- Job: a fixed pipe that leads seven cables and hoses up through the swing joint of a palletizing robot and keeps gearbox grease away from them.
- Datum: the underside of the base's floor, from which the pipe rises. Heights are above it.
- The floor has a 100 H7 bore, 30 mm deep, with a lead-in for a sealing ring. Below it there is room 140 mm across.
- A hollow gearbox shaft of 106 mm bore turns round the pipe from 61 to 193 mm, at up to 660 rpm.
- A lip seal for a 100 mm shaft sits in the turret at 246 to 258 mm. It turns half a turn each way at 110°/s. The pipe is pushed up through it at assembly.
- A cable clamp begins at 271 mm. The leads enter it within a 79 mm circle.
- Leads twist inside the pipe as the robot swings.
- 1,500 a year.

The outside is settled by the seal and the bore: 100 mm, less 0.04 so that it slides in. With an 88 mm bore the leads have 4.5 mm to spare all round their circle, and the wall is 6 mm, still 4.5 under the O-ring groove.

I turn it from hollow C45 bar, which wastes less than solid. The length that the lip runs on is induction hardened to at least 45 HRC, as the lip would wear a groove in soft steel, and then ground. The top has a 20° taper, 8 mm long, so that the seal's lip opens over it without being cut. The taper ends above the lip's place. The lower mouth is flared in the same way, because the cables bend and twist there.

A foot 132 mm across and 8 mm thick bears against the floor from below, held by four M6 screws on a 117 mm circle. The O-ring groove lies 20 mm above the floor's underside, well inside the bore. The pipe ends at 268 mm, 3 mm short of the clamp that turns above it.

The part in CadQuery (millimetres):

```python
"""Cable pipe. z = 0 is the underside of its foot, 8 mm below the underside of the base's floor."""

from math import radians, tan
import cadquery as cq

SLIP = 0.04  # comes off every spigot and sliding shaft
LEAD = 0.5  # lead-in chamfer
RAMP = 20  # degrees of a lead-in that a seal passes
CORD = 2
GLAND_WIDTH = 2.7

PIPE_LENGTH = 276
FOOT_D, FOOT_HEIGHT = 132, 8
SEAT = 100
BORE = 88
GLAND_Z = 28
RAMP_LENGTH = 8
BOLT_PCD, BOLT_CLEARANCE = 117, 6.6

foot_r = FOOT_D / 2
pipe_r = (SEAT - SLIP) / 2
bore_r = BORE / 2
ramp_depth = RAMP_LENGTH * tan(radians(RAMP))

# The root of an O-ring's groove on a spigot; the ring is squeezed by a quarter.
ring_d = round(SEAT - 1.5 * CORD)

pipe = (
    cq.Workplane("XZ")
    .polyline([
        (foot_r - LEAD, 0),
        (foot_r, LEAD),
        (foot_r, FOOT_HEIGHT - LEAD),
        (foot_r - LEAD, FOOT_HEIGHT),
        (pipe_r, FOOT_HEIGHT),
        (pipe_r, PIPE_LENGTH - RAMP_LENGTH),
        (pipe_r - ramp_depth, PIPE_LENGTH),
        (bore_r + LEAD, PIPE_LENGTH),
        (bore_r, PIPE_LENGTH - LEAD),
        (bore_r, RAMP_LENGTH),
        (bore_r + ramp_depth, 0),
    ])
    .close()
    .revolve(360, (0, 0), (0, 1))
)

gland = (
    cq.Workplane("XY", origin=(0, 0, GLAND_Z))
    .circle(SEAT / 2 + 1)
    .circle(ring_d / 2)
    .extrude(GLAND_WIDTH)
)

bolt_holes = (
    cq.Workplane("XY", origin=(0, 0, -1))
    .polarArray(BOLT_PCD / 2, 45, 360, 4)
    .circle(BOLT_CLEARANCE / 2)
    .extrude(FOOT_HEIGHT + 2)
)

result = pipe.cut(gland).cut(bolt_holes)
```
